Design the inboard side plate of a rubber-track frame; it alone carries the drive motor. Datum: ground level at mid-machine, x forward, z up, in mm.

- Motor: 82.55 pilot at (−495, 155), four M12 on a 104 square.
- Roller axles, M12: (−285, 95), (−65, 95), (155, 95), (7, 190).
- Pivot boss, 60 diameter, welded in at (100, 175).
- Idler axle, 25 diameter, at z 130: slides forward from x 490 and is fitted from the front.
- Tensioner nuts, M16, at z 130 from x 354 to 437: a spanner must reach them.

The track's inner face is at z 40 below; above, it falls from 270 at the sprocket to 220 at x 516. The track pulls the sprocket forward with up to 8.3 kN, 52 mm beside the plate's middle. The first web to the outer plate is at x −340. Ribs may be welded along the edges. Mud and stones. 300 a year.

The offset pull decides this plate: 8.3 kN × 52 mm = 432 Nm, trying to bend it sideways between the motor and the first web. In 8 mm S355, about 164 mm deep there, that is 432,000 / 1,750 mm³ = 247 MPa. It would hold but flex, so the tail has long straight edges, top and bottom, to take the ribs.

One flat laser blank gives every interface. The motor's pilot hole is 82.8 mm. The idler's slot is 25.5 mm high and open at the front, so the axle slides in with its wheel. A window of 106 × 64 mm spans the tensioner's nuts over their whole travel.

At the rollers the lower edge comes down to z 66, 26 mm above the track's inner face; between them it arches up. The upper edge slopes down with the track's upper run. The pivot hole has 0.4 mm of play for the boss, which is bored after welding.

The part in build123d (millimetres):

```python
"""Inner track plate."""

import math
from build123d import *

SIDES = (-1, 1)  # right, left
CLEAR = {3: 3.4, 4: 4.5, 5: 5.5, 6: 6.6, 8: 9, 10: 11, 12: 13.5, 16: 17.5}  # clearance holes
WELD_PLAY = 0.4  # of a cut hole round what is welded into it
CARCASS = 18
TREAD = 22
SPROCKET_R, IDLER_R, ROLLER_R = 115, 90, 55
RUNWAY = CARCASS + TREAD  # height of the lower run's inner face
SPROCKET, IDLER = (-495, RUNWAY + SPROCKET_R), (516, RUNWAY + IDLER_R)
ROLLERS = [(-285 + 220 * k, RUNWAY + ROLLER_R) for k in range(3)]
CARRIER_AT = 500  # along the upper run, from the sprocket to the roller that carries it
FRAME_T = 8
PLATE_LOW = 66
PLATE_TAIL = 82
PLATE_CREST = (130, 222)
AXLE = 24.98
DRIVE_PILOT = 82.55
DRIVE_BOLTS = 104
SLOT_BACK = 26
FORK_X = 405
SPANNER_AT, SPANNER_WINDOW = (FORK_X - 8, IDLER[1] + 4), (106, 64, 16)  # it spans the rod's nuts over the whole take-up
PIVOT = (100, 175)
CROSS_TUBE = 60


def polar(r, angle, centre=(0, 0)):
    return centre[0] + r * math.cos(math.radians(angle)), centre[1] + r * math.sin(math.radians(angle))


def outline(*points):
    """A polygon; a third number rounds that corner."""
    with BuildSketch() as flat:
        Polygon(*[p[:2] for p in points], align=None)
        for x, y, r in (p for p in points if len(p) > 2):
            fillet(flat.vertices().sort_by_distance((x, y, 0))[0], r)
    return flat.sketch


def holes(d, spots):
    """Round holes in the sketch that is open."""
    with Locations(*spots):
        Circle(d / 2, mode=Mode.SUBTRACT)


def grid(size):
    return [(a * size[0] / 2, b * size[1] / 2) for a in SIDES for b in SIDES]


TRACK_RUN = IDLER[0] - SPROCKET[0]  # length of each straight
TRACK_ANGLES = (90 - 2 * math.degrees(math.atan((SPROCKET_R - IDLER_R) / TRACK_RUN)), -90)  # where the straights leave the wheels
CARRIER = polar(CARRIER_AT, TRACK_ANGLES[0] - 90, polar(SPROCKET_R - ROLLER_R, TRACK_ANGLES[0], SPROCKET))


def track_plate(*tail):
    """The outline and the holes that both plates of a track frame share."""
    rear, middle, front = (x for x, _ in ROLLERS)
    low, high, slot = PLATE_LOW, 128, AXLE / 2 + 0.25
    with BuildSketch() as flat:
        add(outline(*tail, (rear + 30, low, 20), (rear + 62, high, 20), (middle - 62, high, 20), (middle - 30, low, 20), (middle + 30, low, 20),
                    (middle + 62, high - 10, 20), (front - 62, high - 10, 20), (front - 30, low, 20), (430, low, 60), (IDLER[0] + 45, 90, 15), (IDLER[0] + 45, 172, 15), (400, 200, 100), (*PLATE_CREST, 100)))
        with Locations((IDLER[0] - SLOT_BACK + 50, IDLER[1])):
            SlotCenterToCenter(100, 2 * slot, mode=Mode.SUBTRACT)  # the idler's axle slides here
        with Locations(SPANNER_AT):
            RectangleRounded(*SPANNER_WINDOW, mode=Mode.SUBTRACT)  # with the track on, a spanner slackens the lock nut and turns the rod by its jammed nuts
        with Locations((-258, 182)):
            SlotOverall(110, 40, mode=Mode.SUBTRACT)
        holes(CLEAR[12], [*ROLLERS, CARRIER])
        holes(CROSS_TUBE + WELD_PLAY, [PIVOT])
    return flat.sketch


TAIL_CORNERS = [(SPROCKET[0] - PLATE_TAIL, SPROCKET[1] + up * PLATE_TAIL) for up in (1, -1)]

x, z = SPROCKET
with BuildPart() as plate:
    with BuildSketch(Plane.XZ):
        add(track_plate(*[(*corner, 40) for corner in TAIL_CORNERS]))
        holes(DRIVE_PILOT + 0.25, [SPROCKET])
        holes(CLEAR[12], [(x + a, z + b) for a, b in grid((DRIVE_BOLTS, DRIVE_BOLTS))])
    extrude(amount=FRAME_T / 2, both=True)

result = plate.part
```
